- Job: carry the rotor and propeller of a small drone motor.
- Heights are from the motor's mounting face, in mm.
- Two ball bearings, 4 bore and 4 wide, stand at z 2.4 to 6.4 and 9.2 to 13.2. They are already in their housing when the shaft goes in from above, and their balls mustn't carry a fitting force. Their inner rings are 5.6 across, and the shields round these lie 0.3 below the rings' faces.
- The rotor shell has a 5 bore from z 15.3 to 18.7 and must not slip or tilt.
- Above it sit a propeller hub, 7 high with a 5.1 bore, and an M5 x 0.8 flanged nut 6.5 high.
- Thrust pulls the shaft up with 17 N. It must be held from below, where a 10 mm hole gives access.
- Torque 0.22 N m at 25,000 rpm. In a crash the propeller is hit sideways.
- Quantity: 6,000 a year, at low cost.

The bearings limit the shaft to 4 mm, just where a sideways blow on the nut bends it most, so strength decides the material. Stainless 420, hardened to 34 HRC, costs less than titanium alloy. About 280 N at the nut, 16 mm above the collar's lower face, gives 280 x 16 / 6.3 = 710 MPa, which I take as its yield.

It is turned from both ends and hardened; then journal and shell seat are ground. The journal slides through both bearings by hand, so that no force passes their balls. At 3.994 mm it might not: a normal-class bearing's bore can be as small as 3.992 mm, which is 0.002 mm too tight. So the journal is drawn at 3.989 mm and ground to between 3.987 and 3.991 mm. A 6.6 mm collar stands on the upper inner ring and supports the shell from below.

The seat above is 5.03 mm, a press fit in the shell's 5 mm bore. The M5 thread starts at z 24.5, 1.2 mm below the hub's top, so the nut always clamps. It ends at z 33.5.

An M2.5 thread, 6 mm deep, takes a retaining screw from below. The screw's 6 mm washer stands on the shaft's end, 0.8 mm below the lower inner ring, and squeezes a 1 mm thick O-ring in that gap. The top end has a 2.05 mm hole, also 6 mm deep.

The part in CadQuery (millimetres):

```python
"""Shaft. It slides through both bearings by hand, so that no force passes their balls; the O-ring then preloads them against its collar. Hardened to 34 HRC, it yields under 280 N sideways on the nut."""

import cadquery as cq

TUBE_TOP = 13.2
BEARING_BORE = 4
BELL_CEILING = 15.3
BELL_TOP = 18.7
SHAFT_D, SHAFT_PRESS, JOURNAL_FIT, COLLAR_D = 5, 0.03, 0.011, 6.6  # standard M5 propeller shaft; the journal is ground to 3.987 to 3.991, as a bearing's bore may be only 3.992
SHAFT_Z = 1.6
SHAFT_TOP = 33.5
SHAFT_TAP = 6
SHAFT_HOLLOW = (2.05, 6)
LEAD_IN = 0.3


def revolved(profile):
    """A round piece from its section (radius, z)."""
    return cq.Workplane("XZ").polyline(profile).close().revolve(360, (0, 0), (0, 1))


journal, seat, top = (BEARING_BORE - JOURNAL_FIT) / 2, (SHAFT_D + SHAFT_PRESS) / 2, SHAFT_D / 2
shaft = revolved([(0, SHAFT_Z), (journal - 0.2, SHAFT_Z), (journal, SHAFT_Z + LEAD_IN), (journal, TUBE_TOP), (COLLAR_D / 2, TUBE_TOP), (COLLAR_D / 2, BELL_CEILING), (seat, BELL_CEILING),
                  (seat, BELL_TOP - 0.4), (top, BELL_TOP - 0.1), (top, SHAFT_TOP - 0.6), (top - 0.6, SHAFT_TOP), (0, SHAFT_TOP)])
drilled = SHAFT_Z + SHAFT_TAP + 1.5
shaft = shaft.cut(revolved([(0, SHAFT_Z), (2.5 / 2, SHAFT_Z), (2.5 / 2, SHAFT_Z + SHAFT_TAP), (2.05 / 2, SHAFT_Z + SHAFT_TAP), (2.05 / 2, drilled), (0, drilled + 0.4)]))
hollow, floor = SHAFT_HOLLOW[0] / 2, SHAFT_TOP - SHAFT_HOLLOW[1]
shaft = shaft.cut(revolved([(0, SHAFT_TOP), (hollow, SHAFT_TOP), (hollow, floor), (0, floor - 0.4)]))

result = shaft
```
